Holds a spray lance on a drone's rotor arm and passes the liquid from hose to lance. On two of the four arms the lance must also be turned up by hand for folding.

Datum: the arm tube's axis, x along it, z up.
- Arm: carbon tube, 35 mm outside.
- Lance: 16 mm tube hanging along z at y 39, its top at z −8, bonded in.
- Hose: an elbow with a G1/8 thread 6 mm long enters from +y at z 2; its sealing face is at y 50.
- Turning stops: a 4 mm pin along x at y 24.5, z 0 sticks out at both ends.
- Stops on the arm leave 26.2 mm along x.
- The lance weighs 0.2 kg with liquid and carries its spray bar 230 mm down; it must stay put at 3 g.
- Released and set without tools.
- 3 bar, pesticides. 800 a year.

Clamp, manifold and pivot in one piece leaves only two liquid joints here, the hose elbow's thread and the bonded tube. I mill it from 6061-T6, anodised, as a constant section 26 mm long, which leaves 0.1 mm at each stop.

The ring is 43 mm outside and 35.05 mm inside, so once eased it turns freely on the tube. Opposite the lance it is slit 2 mm between two ears, closed by an M4 thumb screw: a 4.5 mm hole above, thread below. At 3 g the lance needs 6 N x 0.23 m = 1.4 N m. A hand-tight 600 N with friction of 0.2 gives about 0.2 x 2 x 600 x 0.0175 = 4.2 N m.

The boss is 22 mm wide. From below, a 16.3 mm seat 16 mm deep leaves a thin gap for adhesive and stops the lance at z −8. A 6 mm passage leads up from it to the G1/8 port, which is bored 14 mm deep so that it crosses the passage.

The stop pin's 3.97 mm hole gives a press fit, in the solid metal between tube bore and port.

CAD program (build123d, mm):

```python
"""Lance holder."""

import math
from build123d import *

TUBE_D = 35
CLAMP_SLIT = 2
LANCE_OFFSET = 39
LANCE_TOP = -8
LANCE_SEAT = 41 / 64 * 25.4
HOLDER_D, HOLDER_L, HOLDER_BOSS, HOLDER_EAR, HOLDER_SCREW = 43, 26, (11, -24, 12), (35, 7), 30
STOP_PIN_R = 24.5
STOP_PIN_HOLE = 3.97
PORT_D = 9.73
PORT_Z = 2
PORT_DEPTH = 14
UP = (Align.CENTER, Align.CENTER, Align.MIN)


def facing(point, way):
    """A place whose z points that way."""
    return Location(Plane(Vector(point), z_dir=Vector(way)))


def region(points):
    """A flat outline that faces +z, whichever way round its points run."""
    turning = sum(a[0] * b[1] - a[1] * b[0] for a, b in zip(points, [*points[1:], points[0]]))
    with BuildSketch() as outline:
        Polygon(*(points if turning > 0 else points[::-1]), align=None)
    return outline.sketch


def rod(d, start, end):
    with BuildPart() as bar:
        with Locations(facing(start, Vector(end) - Vector(start))):
            Cylinder(d / 2, (Vector(end) - Vector(start)).length, align=UP)
    return bar.part


def holder_section():
    (half, foot, top), (ear, thick), r = HOLDER_BOSS, HOLDER_EAR, HOLDER_D / 2
    with BuildSketch() as section:
        Circle(r)
        add(region([(0, -top), (LANCE_OFFSET - half, -top), (LANCE_OFFSET - half, foot), (LANCE_OFFSET + half, foot), (LANCE_OFFSET + half, top), (0, top)]))
        add(region([(-ear, -thick), (0, -thick), (0, thick), (-ear, thick)]))
        hollows = [v for v in section.vertices() if abs(v.Y) > 1 and (math.hypot(v.X, v.Y) < r + 0.01 or abs(v.Y + top) < 0.01)]
        fillet(hollows, 3.5)
        fillet([v for v in section.vertices() if v.X < 0.01 - ear or v.X > LANCE_OFFSET + half - 0.01 or v.Y < foot + 0.01], 1.5)
        Circle(TUBE_D / 2 + 0.025, mode=Mode.SUBTRACT)
        with Locations((-r, 0)):
            Rectangle(2 * (ear - r), CLAMP_SLIT, mode=Mode.SUBTRACT)
    return section.sketch


half, foot, _ = HOLDER_BOSS
with BuildPart() as holder:
    with BuildSketch(Plane.YZ):
        add(holder_section())
    extrude(amount=HOLDER_L / 2, both=True)
    add(rod(LANCE_SEAT, (0, LANCE_OFFSET, foot), (0, LANCE_OFFSET, LANCE_TOP)), mode=Mode.SUBTRACT)
    add(rod(6, (0, LANCE_OFFSET, foot), (0, LANCE_OFFSET, PORT_Z)), mode=Mode.SUBTRACT)
    add(rod(PORT_D, (0, LANCE_OFFSET + half, PORT_Z), (0, LANCE_OFFSET + half - PORT_DEPTH, PORT_Z)), mode=Mode.SUBTRACT)
    add(rod(4.5, (0, -HOLDER_SCREW, 0), (0, -HOLDER_SCREW, HOLDER_EAR[1])), mode=Mode.SUBTRACT)
    add(rod(4, (0, -HOLDER_SCREW, 0), (0, -HOLDER_SCREW, -HOLDER_EAR[1])), mode=Mode.SUBTRACT)
    add(rod(STOP_PIN_HOLE, (-HOLDER_L, STOP_PIN_R, 0), (HOLDER_L, STOP_PIN_R, 0)), mode=Mode.SUBTRACT)

result = holder.part
```
